This plate ties together the running gear of a 0.8 kg indoor robot. Datum: middle of the wheel axle, x forward, y left; everything is mirrored in y.

- Gear motors: cases from y 26.7 to 45.5, touching the plate's underside 11.25 above the axle. Each hangs on two tabs, 12 wide and 3 thick with 17 wide heads, at x −20.5, against the case's inner and outer faces. A nut inboard of the inner tab needs a spanner.
- Tyres: 65 diameter, from y 52 outward.
- Encoder: disc 25 × 1.6 on the axle at y 20; its fork, 6.4 × 12, drops in from above, with an M3 ear at y 9.
- Castor: M3, 24 × 30 pattern about x −115.
- Deck posts: M3 at (68, 28) and (−97, 45); one bears at (0, 36).
- Body screws above, 9 mm washers, driven from below: (52, 36.5), (−68, 38.5).
- Motor leads: each motor's two, 1.2 thick, pass down through the plate at (−58, 40); a cable tie round them stops under it.

A hand adds 50 N over the axle. 20 a year.

Everything that this plate holds comes from above, from below or from the side, so it can stay flat: 3 mm clear acrylic, cut by laser, with no tooling for 20 a year.

The load over the axle lands on the motor cases directly beneath, so the plate hardly bends there. Slots of 12.4 × 3.4 pass the inner tabs but stop their 17 mm heads. The outer tabs slide into open notches in the edge. A 16 × 11 relief inboard lets a spanner reach the upper nut.

The disc's top rises 1.25 mm into the plate, so a cross-shaped opening takes disc and fork together. Holes of 10 mm pass the body screws with their washers and driver.

The plate is 100 wide beside the tyres, which leaves 2 mm to each. Ahead of them it spreads into slotted wings, 148 across. Two rounded windows, 42 × 56 and 42 × 48, save about 15 g.

The part in build123d (millimetres):

```python
"""Chassis plate. x and y run from the middle of the wheel axle; z = 0 is the plate's underside, 11.25 above the axle."""

from build123d import *

SIDES = (1, -1)  # left, right
M3_FREE = 3.4
DISC_T = 1.6
DISC_HUB_L = 6.5
CASE_T = 18.8
CASE_HOLE_X = -20.5
MOTOR_OUT_Y = 45.5
MOTOR_IN_Y = MOTOR_OUT_Y - CASE_T
DISC_Y = MOTOR_IN_Y - 1 - DISC_HUB_L  # the disc's free face
ACRYLIC = 3
PLATE_HALF, PLATE_FRONT, PLATE_REAR, PLATE_CORNER_X = 50, 82, -137, -128
WING_X, WING_HALF, WING_SHOULDER = 47, 75, (72, 48)
TAB_W = 12
TAB_PLAY = 0.4
NUT_RELIEF = (16, 11)  # room for a spanner at the upper motor nut
FORK_L = 12
FORK_W = 6.4
FORK_EAR = 11
FORK_Y = DISC_Y + DISC_T / 2
POSTS = [(x, s * y) for x, y in ((68, 28), (-97, 45)) for s in SIDES]
MOTOR_LEAD_PLATE = (-58, 40)
TIE_HOLE = 4
PLATE_WINDOWS = [(41, 42, 56), (-66, 42, 48)]  # x, length, width
DRIVER_HOLE = 10  # lets the body's screws and their driver through the plate
CASTOR_X = -115
CASTOR_HOLES = (24, 30)
CASTOR_POSTS = [(CASTOR_X + a * CASTOR_HOLES[0] / 2, b * CASTOR_HOLES[1] / 2) for a in SIDES for b in SIDES]
PANEL = ROOF_T = 2
BOX_IN = 41
CAB_IN = BOX_IN + PANEL
FOOT_X = (52, -68)
FOOT_DEEP = 9
FEET = [(x, s * y, s) for x, y in zip(FOOT_X, (BOX_IN, CAB_IN)) for s in SIDES]
FOOT_SCREWS = [(x, y - s * FOOT_DEEP / 2) for x, y, s in FEET]

with BuildPart() as plate:
    with BuildSketch() as sheet:
        with BuildLine():
            Polyline((PLATE_CORNER_X, -PLATE_HALF), (WING_X, -PLATE_HALF), (WING_X, -WING_HALF))
            Polyline((PLATE_CORNER_X, PLATE_HALF), (WING_X, PLATE_HALF), (WING_X, WING_HALF))
            for s in SIDES:
                RadiusArc((WING_X, s * WING_HALF), (WING_SHOULDER[0], s * WING_SHOULDER[1]), s * 42)
            ThreePointArc(WING_SHOULDER, (PLATE_FRONT, 0), (WING_SHOULDER[0], -WING_SHOULDER[1]))
            ThreePointArc((PLATE_CORNER_X, PLATE_HALF), (PLATE_REAR, 0), (PLATE_CORNER_X, -PLATE_HALF))
        make_face()
        fillet(sheet.vertices().group_by(Axis.X)[0], 10)
        fillet([v for v in sheet.vertices() if abs(v.X - WING_X) < 0.01], 2)
        for s in SIDES:
            with Locations((CASE_HOLE_X, s * (MOTOR_OUT_Y + 5 - TAB_PLAY / 2))):  # notch for the outer tab
                Rectangle(TAB_W + TAB_PLAY, 10, mode=Mode.SUBTRACT)
            with Locations((CASE_HOLE_X, s * (MOTOR_IN_Y - ACRYLIC / 2))):  # slot for the inner tab
                Rectangle(TAB_W + TAB_PLAY, ACRYLIC + TAB_PLAY, mode=Mode.SUBTRACT)
            with Locations((CASE_HOLE_X, s * (MOTOR_IN_Y - ACRYLIC - NUT_RELIEF[1] / 2))):
                Rectangle(*NUT_RELIEF, mode=Mode.SUBTRACT)
            with Locations((0, s * FORK_Y)):  # cross for the slotted disc and its fork
                Rectangle(18, 4, mode=Mode.SUBTRACT)
                Rectangle(FORK_W + 0.6, FORK_L + 0.6, mode=Mode.SUBTRACT)
            with Locations((0, s * (FORK_Y - FORK_EAR))):
                Circle(M3_FREE / 2, mode=Mode.SUBTRACT)
            with Locations((MOTOR_LEAD_PLATE[0], s * MOTOR_LEAD_PLATE[1])):
                Circle(TIE_HOLE / 2, mode=Mode.SUBTRACT)
            with Locations((WING_X + 10, s * (PLATE_HALF + 6))):  # slot in the wing
                SlotOverall(18, 4, rotation=s * 120, mode=Mode.SUBTRACT)
        with Locations(*CASTOR_POSTS, *POSTS):
            Circle(M3_FREE / 2, mode=Mode.SUBTRACT)
        with Locations(*FOOT_SCREWS):
            Circle(DRIVER_HOLE / 2, mode=Mode.SUBTRACT)
        for x, length, width in PLATE_WINDOWS:
            with Locations((x, 0)):
                RectangleRounded(length, width, 10, mode=Mode.SUBTRACT)
    extrude(amount=ACRYLIC)

result = plate.part
```
